- Yearly need: 500,000.
- Holds the ferrule of an SC plug, slides back with it against a spring, and keeps its sloped tip at the right angle.
- Datum: plug nose, z toward the cable, mm.
- Ferrule: 2.499 ±0.0005 diameter, rear end at z 8.5; must not slip under 6 N.
- Frame: a 45° cone, 2.9 across at z 5.85 and 4.8 at z 6.8, centres the hub. The pocket behind is 3.67 ±0.043 by 3.9 and keys it across the smaller size. Turning play 1.5° at most, nominally.
- Spring: 3.5 outside, 2.5 inside, its front at z 9.2; 9.2 N mated, 12.6 N at the stop.
- Stop: a ring at z 11.2, 3.7 inside and 4.7 outside; travel 2.0.
- A tube 1.5 outside, starting at the ferrule's rear end, is glued in and leads the fibre.

Brass bar, turned and bored in one set-up, gives the ferrule seat and the cone on one axis. Four flats are then milled and the part is nickel-plated.

The flange is 3.6 square with corners on a 4.6 circle. Its flats are 2.86 long, so 0.07 of play turns it about 1.4°. The corners reach past the 3.7 hole of the stop ring, so they land on it. The flange's rear face at z 9.2 seats the spring and sets the 2.0 of travel.

The ferrule seat is bored 2.48 to H7, which makes it 0.009 to 0.019 tight before plating, over 2.5 of length. A small lead-in starts the press.

At z 8.5 the bore drops to 1.55. That step stops the ferrule, and the glued tube fills the 4.7 behind it. The tail around the tube is 2.3 in diameter, so it fits inside the spring and keeps it centred.

The part in CadQuery (millimetres):

```python
"""SC hub. Its square flange keys the ferrule's slope to the frame; guard tube and buffer run through it up to the ferrule."""

import cadquery as cq

PLAY = 0.1
GUARD_D = 1.5
GUARD_SEAT_D = GUARD_D + 0.05
SC_FERRULE_L = 10.5
SC_TIP = -2.0
SC_SEAT, SC_HUB_D, SC_FLANGE_AF, SC_FLANGE_D, SC_FLANGE_END, SC_TAIL_D, SC_HUB_END, SC_HUB_SEAT_D = 6.0, 3.2, 3.6, 4.6, 9.2, 2.3, 13.2, 2.48
SC_GUARD_START = SC_TIP + SC_FERRULE_L


def round_solid(steps):
    """A solid of revolution under (diameter, z) pairs."""
    points = [(d / 2, z) for d, z in [(0, steps[0][1]), *steps, (0, steps[-1][1])]]
    return cq.Workplane("XZ").polyline(points).close().revolve(360, (0, 0, 0), (0, 1, 0))


SC_HUB = [(SC_HUB_D, SC_SEAT), (SC_FLANGE_D, SC_SEAT + (SC_FLANGE_D - SC_HUB_D) / 2), (SC_FLANGE_D, SC_FLANGE_END),
          (SC_TAIL_D, SC_FLANGE_END), (SC_TAIL_D, SC_HUB_END)]

hub = (
    round_solid(SC_HUB)
    .intersect(cq.Workplane("XY").box(SC_FLANGE_AF, SC_FLANGE_AF, 2 * SC_HUB_END))
    .cut(round_solid([(SC_HUB_SEAT_D + PLAY, SC_SEAT), (SC_HUB_SEAT_D, SC_SEAT + PLAY / 2), (SC_HUB_SEAT_D, SC_GUARD_START),
                      (GUARD_SEAT_D, SC_GUARD_START), (GUARD_SEAT_D, SC_HUB_END)]))
)

result = hub
```
